Sixty times a year we need the brake disc that parks a slewing arm. It stays still on the column while a caliper travels round it with the arm.

All sizes are from the slewing axis. A shaft land of 79.95 mm diameter passes up through the disc. The disc rests on a ring of 92 mm bore and 130 mm outside diameter, and eight M10 hexagon screws on a 110 mm circle go down through both.

The caliper takes a disc 8 mm thick. Its pads are 18 mm across, centred 79 mm out, and press with springs to give 3 kN of braking force. Its jaws reach in to a radius of 68 mm, and its throat closes at 94 mm. The disc gets no maintenance and may stand parked for weeks in a damp shop.

A friction face can't be painted, and a parked disc must not rust under its pads. I therefore choose stainless 304 plate, 7.94 mm thick, which suits the caliper as rolled. The outline is laser-cut and the screw holes are drilled.

The disc is 180 mm across. The pads end at a radius of 88 mm, so they run wholly on the disc, and 4 mm remains to the caliper's throat.

The 80.3 mm bore passes over the shaft land with a little play; the screws hold the disc.

The brake gives 3 kN × 79 mm = 237 N·m, which loads each of the eight screws with only about 540 N sideways. Clamping bears that easily through plain 11 mm holes. The screw heads' corners reach a radius of 64 mm, so the caliper's jaws pass them with nearly 4 mm to spare.

The part in CadQuery (millimetres):

```python
"""Slew disc."""

import cadquery as cq

T8 = 7.94
CLEAR = {4: 4.5, 5: 5.5, 6: 6.6, 8: 9, 10: 11, 12: 13.5, 16: 17.5}
WELD_GAP = 0.3
DISC_T = T8
SLEW_DISC_R = 90
SLEW_SEAL = (80, 110, 10)
SLEW_DISC_PCD = 110
SLEW_DISC_SCREWS = 8


def ring(outside, inside, plane="XY"):
    return cq.Workplane(plane).circle(outside / 2).circle(inside / 2)


disc = (
    ring(2 * SLEW_DISC_R, SLEW_SEAL[0] + WELD_GAP)
    .extrude(DISC_T)
    .workplane(origin=(0, 0, 0))
    .polarArray(SLEW_DISC_PCD / 2, 0, 360, SLEW_DISC_SCREWS)
    .circle(CLEAR[10] / 2)
    .cutThruAll()
)

result = disc
```
